The suction fan of a robot vacuum sits above a moulded air duct and hangs in soft rubber mounts, so that its hum stays out of the body. The joint between duct and fan still has to be airtight.
- Duct: a flat roof with a 32 mm round hole. The flat round the hole is 45 mm across.
- Fan: a flat face with a 32 mm inlet on the same axis, 1.6 mm above the duct's roof.
- The fan turns at 20,000 rpm and may move a few tenths of a millimetre on its mounts.
- The duct is fitted first, and the fan is lowered onto it.
- One per robot, 50,000 a year.

A hard joint here would bypass the rubber mounts and carry the hum into the duct. The seal is therefore a ring of soft foam, die cut from sheet.

The hole is 32 mm, equal to both openings, so no edge stands in the air stream. The outside is 44 mm, which keeps the ring on the duct's flat with 0.5 mm to spare. That makes a band 6 mm wide, easy to handle and to glue.

The foam is 2.2 mm thick and is squeezed to 1.6 mm, by 27 percent. The remaining 0.6 mm of spring-back follows the fan when it moves by a few tenths, while the force on the mounts stays small.

It is glued to the duct before the fan comes down, so it cannot shift out of place unseen.

The model, in CadQuery:

```python
"""Fan seal."""

import cadquery as cq

SEAL_T = 2.2
FAN_INLET_D = 32

result = (
    cq.Workplane("XY")
    .circle((FAN_INLET_D + 12) / 2)
    .circle(FAN_INLET_D / 2)
    .extrude(SEAL_T)
)
```
